A lidar sits inside the body of a delivery robot and looks out through a slot. Design the left half of the lining that closes the body off around its view. A mirrored half meets it on the centre plane.

Coordinates are x forward and y left from the robot's axis, and z from the floor. The lidar's axis is at x 160, y 0, its scan plane at z 255, and its body is 60 mm square up to z 238. On the body stands a round head, which widens upward from 48 to 56 mm across and ends at z 280. The slot in the 4 mm shell runs from z 239 to 271 and from x 38 forward, with R7 corners at its rear end; the lining is glued into it. A frame upright, 20 mm square, is centred at x 52, y 158.

The lidar must see at least 110 degrees to the left of straight ahead. The lining carries no load, must not glint, and should keep most dust and stray fingers off the electronics. 200 a year.

The liner is a shallow tray on its side: floor, roof and back wall in one piece, about 2 mm thick. That leaves 28 mm of clear height around the scan plane.

The upright decides the back wall. The wall runs from behind the lidar's head to a point 1.5 mm off the upright's front outer corner, then turns outward at 45 degrees to the slot's rear end, and follows that end straight out to the skin. Seen from the lidar's axis, its inner corner stands at about 119 degrees, so the required 110 are free.

The floor is cut away around the lidar, 2 mm clear of its square body, so the liner can come in with the shell. But that body ends just under the floor, and only the round head stands between floor and roof. The same square cut through roof and back wall would leave no wall behind the head, and about 20 mm open between the head and the wall's end on each side: fingers and dust would get through to the electronics. So the back wall runs on at x 126 to 128 to the centre plane, and the roof closes in to a half circle of R30 about the lidar's axis, about 3 mm from the head. The half circle is open toward the centre plane, so the liner still comes in from the side. The floor needs no such closing, since the square body lies close under its gap.

The outer edge follows the body's skin and stops 0.5 mm short of it, so that it never stands proud in the slot.

That edge curves in every direction. Sintering black PA12 gives it directly, and the grainy surface doesn't glint.

The model, in CadQuery:

```python
"""Left slot liner."""

import math
import cadquery as cq

BOND = 0.1  # glue line
FAR = 400  # reaches through the whole robot
BODY_ROWS = [
    (170, 237, 237, 237, 0, 2.0, 2.0),
    (196, 229, 229, 229, 0, 2.0, 2.0),
    (240, 220, 219, 216, 0, 2.15, 2.05),
    (292, 218, 211, 204, 0, 2.6, 2.2),
    (345, 221, 206, 195, 0, 3.2, 2.4),
    (400, 228, 203, 190, 0, 3.9, 2.6),
    (460, 234, 203, 188, 0, 4.6, 2.75),
    (535, 215, 207, 188, 15, 4.2, 2.8),
    (620, 165, 213, 190, 50, 3.2, 2.8),
    (705, 110, 221, 193, 86, 2.4, 2.75),
    (790, 68, 232, 198, 112, 2.1, 2.7),
    (866, 48, 246, 202, 124, 2.0, 2.7),
    (900, 42, 253, 204, 128, 2.0, 2.7),
]
BODY_POINTS = 48  # round one section
BODY_MIDDLE_GAP = 0.4  # from the centre plane to the liner's edge
SCAN_Z, SLOT_H, SLOT_END, LINER_T = 255, 32, 38, 2
SLOT_R = 7
PROFILE, UPRIGHT_X, UPRIGHT_Y = 20, (52, -100), 158
LIDAR_X = 160
LIDAR_SIDE = 60
HEAD_HOLE_R = 30  # in the roof, round the lidar's head


def sin(degrees):
    return math.sin(math.radians(degrees))


def cos(degrees):
    return math.cos(math.radians(degrees))


def body_point(row, turn):
    z, back, front, half, widest, full_back, full_front = row
    length, full = (front - widest, full_front) if cos(turn) > 0 else (back + widest, full_back)
    reach = (abs(cos(turn)) ** full + abs(sin(turn)) ** full) ** (-1 / full)
    return cq.Vector(widest + length * reach * cos(turn), half * reach * sin(turn), z)


def body_row(k, inset):
    """Row k of the body, drawn in by inset square to the skin."""
    row, below, above = BODY_ROWS[k], BODY_ROWS[max(k - 1, 0)], BODY_ROWS[min(k + 1, len(BODY_ROWS) - 1)]
    points = []
    for turn in (360 * n / BODY_POINTS - 180 for n in range(BODY_POINTS)):
        along = body_point(row, turn + 1) - body_point(row, turn - 1)
        normal = along.cross(body_point(above, turn) - body_point(below, turn)).normalized()
        points.append(body_point(row, turn) - cq.Vector(normal.x, normal.y, 0) * (inset / (1 - normal.z**2)))
    return points


def body_section(points):
    return cq.Wire.assembleEdges([cq.Edge.makeSpline(points, periodic=True, parameters=list(range(BODY_POINTS + 1)))])


def body_form(inset=0):
    sections = [body_section(body_row(k, inset)) for k in range(len(BODY_ROWS))]
    return cq.Workplane(obj=cq.Solid.makeLoft(sections))


def slot_form(inset, start):
    """The slot, drawn in by inset all round, from y = start to the left."""
    return (
        cq.Workplane("XY")
        .box(FAR, FAR - start, SLOT_H - 2 * inset, centered=(False, False, True))
        .translate((SLOT_END + inset, start, SCAN_Z))
        .edges("|Y and <X")
        .fillet(SLOT_R - inset)
    )


def make_left_slot_liner():
    """Floor, roof and back wall of half the lidar's fan."""
    near, x, y = LIDAR_X - LIDAR_SIDE / 2 - 4, UPRIGHT_X[0] + PROFILE / 2 + 1.5, UPRIGHT_Y + PROFILE / 2
    fan = [(near, -FAR), (FAR, -FAR), (FAR, FAR), (x + y - FAR, FAR), (x, y), (near, 34)]
    outside = cq.Workplane("XY").polyline(fan).close().extrude(FAR)
    inside = cq.Workplane("XY").polyline(fan).close().offset2D(-LINER_T, "intersection").extrude(FAR)

    # only the floor clears the square body
    floor_start, floor_end = near + LINER_T, LIDAR_X + LIDAR_SIDE / 2 + 2
    floor_gap = (
        cq.Workplane("XY")
        .box(floor_end - floor_start, LIDAR_SIDE / 2 + 2, SCAN_Z, centered=False)
        .translate((floor_start, 0, 0))
    )
    head_hole = cq.Workplane("XY").center(LIDAR_X, 0).circle(HEAD_HOLE_R).extrude(FAR)

    return (
        slot_form(BOND, BODY_MIDDLE_GAP)
        .intersect(outside)
        .intersect(body_form(0.5))
        .cut(slot_form(LINER_T, -FAR).intersect(inside))
        .cut(floor_gap)
        .cut(head_hole)
    )


result = make_left_slot_liner()
```
